Datum: joint face with the motor plate, on the wheel axis; z toward the wheel, x toward the second shaft, angles from x.
- Houses two gear stages of a wheel drive, in oil, and carries the wheel.
- Two 30207 taper bearings, cone backs at z 59 and 115, cups' backs facing each other; a 72 x 8 seal outside them. The hub's turning flange starts at z 128.
- Second shaft 100.94 beside: bearing 42 x 12, z 59 to 71, with 1.2 for shim and play.
- Gears: 178.5 across, z 2 to 20, on the second shaft; 166.6 across, z 28 to 56, on the axle.
- Six M10 bolts on 110 mm radii: at 130, 180 and 230° round the axle, at -50, 0 and 50° round the second shaft.
- The motor plate takes two M6 screws at x 25, y 106 and -106. Its two 6 mm dowels stand 10.5 high at x 60, y 106 and x 76, y -106. Its O-ring, in a 3 mm groove, seals against the middle of the case's wall, 97.5 from the shafts' axes.
- Beyond 150 mm from the axle, the tyre turns at z 70.
- Wheel, centred at z 178: 3.5 kN down, 2.45 kN sideways at 228 radius.
- 800 a year; little tooling money.

A shell round two offset gears, with bosses and lugs, wants casting. With little money for tooling, that means sand: A356 with 7 mm walls, a 10 mm roof, 1.5° of draft and 2.5 mm of stock on joint and nose.

The outer bearing takes (3.5 x 116 + 560) / 50, or 19 kN, which presses its seat with about 18 MPa. Six ribs brace the nose that holds it.

Both cups and the seal share one straight bore of 71.95 mm, with a circlip groove behind each cup. No shoulder interrupts it, so all seats are cut from the joint side in one set-up.

The case follows both gears up to z 32. Above that it narrows round the second shaft, clear of the tyre. Four ribs on the drum are hollowed from behind, so that they stay thin enough for the roof to feed.

Dowel holes at unequal places let it fit one way only. Of three M10 x 1 ports in the roof, the highest fills and the middle one checks the oil. The lowest opens only 71 mm below the axle, and the room reaches 94, so as a drain it would leave the last 23 mm of oil in. It stays plugged. Instead, both pads that hold an M6 screw and a dowel have an M10 x 1 port from outside into the room, at x 42 and z 16: the lower one drains, the upper one stays plugged.

The model, in build123d:

```python
"""Gear case. Its joint face is drawn at z 12, so every height here is 12 more than in the brief."""

import math
from build123d import *

HELIX = 15
FAST_MODULE = 1.5
MOTOR_TEETH = 17
FAST_TEETH = 113
CENTRES = FAST_MODULE * (MOTOR_TEETH + FAST_TEETH) / 2 / math.cos(math.radians(HELIX))  # the same in both stages
MOTOR_PLATE_T, CASE_R, CASE_WALL, CASE_ROOF, CASE_STEP, CASE_TOP, COUNTER_BOSS, NOSE_END, NOSE_R = 12, 101, 7, 10, 44, 83, 90, 138, 48
LUG_CIRCLE, LUG_R, LUG_SEAT, CASE_DRAFT, CASE_STOCK, CASE_RIBS, DRUM_RIBS = 110, 13, 42.5, 1.5, 2.5, 6, (105, 155, 205, 255)
FLUTE_AT, FLUTE_R, FLUTE_Z, ROOF_FILLET = 87, (6.2, 5.4), (30, 60), 7  # the core hollows each drum rib from behind, so that the roof can feed it
OIL_PORT_R = 76
OIL_PORT = 10
TAPER_OD = 72
TAPER_T = 18.25
CIRCLIP_T = 2.5
CIRCLIP_GROOVE = (75, 2.65)
INNER_CONE_Z = 71
OUTER_CONE_Z = 127
CUP_PRESS = 0.05
END_PLAY = 0.2
SHIM = 1  # behind the second shaft's bearing; picked from 0.2 to 1.8 for the end play
OUTER_SEAT = (42, 12)
CLEAR = {3: 3.4, 4: 4.5, 5: 5.5, 6: 6.6, 8: 9, 10: 11, 12: 13.5, 16: 16.5}
UP, DOWN = (Align.CENTER, Align.CENTER, Align.MIN), (Align.CENTER, Align.CENTER, Align.MAX)
CUT = Mode.SUBTRACT
FLIP = Rot(180, 0, 0)
SIDES = (1, -1)
level = Plane.XY.offset


def polar(r, angle, centre=(0, 0)):
    return centre[0] + r * math.cos(math.radians(angle)), centre[1] + r * math.sin(math.radians(angle))


def outline(points, radius=0):
    """A face through its corners; a third number is that corner's own radius."""
    with BuildSketch() as face:
        Polygon(*[p[:2] for p in points], align=None)
        for p in points:
            if r := p[2] if len(p) > 2 else radius:
                fillet(face.vertices().sort_by_distance((p[0], p[1], 0))[0], r)
    return face.sketch


def drill(places, d, depth):
    with Locations(*places):
        Cylinder(d / 2, depth, align=DOWN, mode=CUT)


def broken(profile):
    """A turned profile with its chamfers: a third number is the chamfer at that corner."""
    points = []
    for before, p, after in zip(profile[-1:] + profile, profile, profile[1:] + profile[:1]):
        steps = [Vector(*p[:2]) + (Vector(*q[:2]) - Vector(*p[:2])).normalized() * p[2] for q in (before, after)] if len(p) > 2 else [Vector(*p)]
        points += [(round(q.X, 4), round(q.Y, 4)) for q in steps]
    return points


def turn(profile, mode=Mode.ADD):
    """Revolves radii and heights about z."""
    revolve(Plane.XZ * outline(broken(profile)), Axis.Z, mode=mode)


def boss(d, low, high, at=(0, 0), mode=Mode.ADD):
    with Locations((*at, low)):
        Cylinder(d / 2, high - low, align=UP, mode=mode)


CASE_LUGS = [polar(LUG_CIRCLE, a) for a in (130, 180, 230)] + [polar(LUG_CIRCLE, a, (CENTRES, 0)) for a in (-50, 0, 50)]
CASE_SCREWS = [(25, j * 106) for j in SIDES]
CASE_DOWELS, DOWEL_SLIP = [(60, 106), (76, -106)], 6.05  # unequal, so that the case fits one way only
OIL_PORTS = [Pos(*polar(OIL_PORT_R, a), CASE_TOP) for a in (120, 180, 240)]  # the highest fills and breathes, the middle one shows the level, the lowest stays plugged
DRAIN_PORTS = [Pos(42, j * 116, MOTOR_PLATE_T + 16) * Rot(-90 * j, 0, 0) for j in SIDES]  # between screw and dowel: the lower one drains the room from its floor, the upper one stays plugged


def stadium(r, far_r=None):
    """A circle round the axle and one round the countershaft, with their tangents."""
    far_r = far_r or r
    angle = math.degrees(math.acos((r - far_r) / CENTRES))
    near, far = [polar(r, j * angle) for j in SIDES], [polar(far_r, j * angle, (CENTRES, 0)) for j in SIDES]
    with BuildSketch() as shape:
        with BuildLine():
            ThreePointArc(near[0], (-r, 0), near[1])
            Line(near[1], far[1])
            ThreePointArc(far[1], (CENTRES + far_r, 0), far[0])
            Line(far[0], near[0])
        make_face()
    return shape.sketch


def case_outline():
    with BuildSketch() as shape:
        add(stadium(CASE_R))
        with Locations(*CASE_LUGS):
            Circle(LUG_R)
        with Locations(*[(CENTRES / 2, y) for _, y in CASE_SCREWS]):
            SlotCenterToCenter(52, 20)
        fillet([v for v in shape.vertices() if min(abs(math.dist((v.X, v.Y), (min(max(v.X, 0), CENTRES), 0)) - CASE_R), 1) < 0.01 and min(abs(v.X), abs(v.X - CENTRES)) > 0.01], 9)
    return shape.sketch


CAST_LOW, CAST_TOP, TALL_R, CORE_R = MOTOR_PLATE_T - CASE_STOCK, NOSE_END + CASE_STOCK, CASE_R - 4.5, (31, 27.5)


def case_outside():
    """The case as it leaves the sand, with stock on its joint and its nose."""
    with BuildPart() as casting:
        extrude(level(CAST_LOW) * case_outline(), amount=CASE_STEP - CAST_LOW, taper=CASE_DRAFT)
        extrude(level(CASE_STEP) * stadium(TALL_R, 36), amount=CASE_TOP - CASE_STEP, taper=CASE_DRAFT)
        fillet(casting.edges().group_by(Axis.Z)[-1], 9)
        turn([(0, CASE_TOP - 2), (NOSE_R + 5, CASE_TOP - 2), (NOSE_R + 5, CASE_TOP), (NOSE_R, CASE_TOP + 5), (NOSE_R - 2, CAST_TOP), (0, CAST_TOP)])
        with Locations((CENTRES, 0, COUNTER_BOSS)):
            Cone(28.5, 27.5, 20, align=DOWN)
        with Locations(*[(*polar(CASE_R - 4, angle), CAST_LOW) for angle in DRUM_RIBS]):
            Cone(8, 6, CASE_TOP - 11 - CAST_LOW, align=UP)
        for k in range(CASE_RIBS):
            rib = [Pos(NOSE_R - 6 + reach / 2, 0, z) * Face.make_rect(reach, thick) for reach, thick, z in ((42, 9, CASE_TOP - 1), (5, 6, NOSE_END - 16))]
            loft([Rot(0, 0, 30 + 360 * k / CASE_RIBS) * s for s in rib])
    return casting.part


def case_room():
    """What the core leaves free, with stock in the bores."""
    with BuildPart() as room:
        extrude(level(CAST_LOW) * stadium(CASE_R - CASE_WALL), amount=CASE_STEP - CASE_WALL - CAST_LOW, taper=CASE_DRAFT)
        fillet(room.edges().group_by(Axis.Z)[-1], 3)
        extrude(level(CAST_LOW) * stadium(TALL_R - CASE_WALL + 0.5, 29), amount=CASE_TOP - CASE_ROOF - CAST_LOW, taper=CASE_DRAFT)
        fillet(room.edges().group_by(Axis.Z)[-1], ROOF_FILLET)
        for angle in DRUM_RIBS:
            with Locations((*polar(FLUTE_AT, angle), FLUTE_Z[1])):
                Cone(*FLUTE_R, FLUTE_Z[1] - FLUTE_Z[0], align=DOWN)
                Sphere(FLUTE_R[1], arc_size1=0, align=UP)
        with Locations((0, 0, CAST_LOW)):
            Cone(*CORE_R, CAST_TOP - CAST_LOW, align=UP)
    return room.part


CUP_SEATS, CUP_BORE, DOWEL_DEPTH = (INNER_CONE_Z + TAPER_T, OUTER_CONE_Z - TAPER_T), TAPER_OD - CUP_PRESS, (8, 13)
CIRCLIP_GROOVES = (CUP_SEATS[0] + CIRCLIP_T - CIRCLIP_GROOVE[1], CUP_SEATS[1] - CIRCLIP_T)  # their lower flanks
COUNTER_SEAT = INNER_CONE_Z + OUTER_SEAT[1] + END_PLAY + SHIM

with BuildPart() as case:
    add(case_outside())
    add(case_room(), mode=CUT)
    split(bisect_by=level(MOTOR_PLATE_T), keep=Keep.TOP)
    split(bisect_by=level(NOSE_END), keep=Keep.BOTTOM)
    turn([(0, MOTOR_PLATE_T), (CUP_BORE / 2, MOTOR_PLATE_T), (CUP_BORE / 2, NOSE_END - 1), (CUP_BORE / 2 + 1, NOSE_END), (0, NOSE_END)], CUT)
    for z in CIRCLIP_GROOVES:
        boss(CIRCLIP_GROOVE[0], z, z + CIRCLIP_GROOVE[1], mode=CUT)
    boss(OUTER_SEAT[0], MOTOR_PLATE_T, COUNTER_SEAT, (CENTRES, 0), CUT)
    boss(OUTER_SEAT[0] - 6, MOTOR_PLATE_T, COUNTER_SEAT + 0.8, (CENTRES, 0), CUT)
    for points, d, face in ((CASE_LUGS, CLEAR[10], 18), (CASE_SCREWS, CLEAR[6], 12)):
        drill([Pos(*p, CASE_STEP) for p in points], d, CASE_STEP)
        drill([Pos(*p, CASE_STEP) for p in points], face, CASE_STEP - LUG_SEAT)
    drill([Pos(*p, MOTOR_PLATE_T) * FLIP for p in CASE_DOWELS], DOWEL_SLIP, DOWEL_DEPTH[1])
    drill(OIL_PORTS, OIL_PORT, CASE_ROOF + 1)
    drill(DRAIN_PORTS, OIL_PORT, 24)  # through pad and wall

result = case.part
```
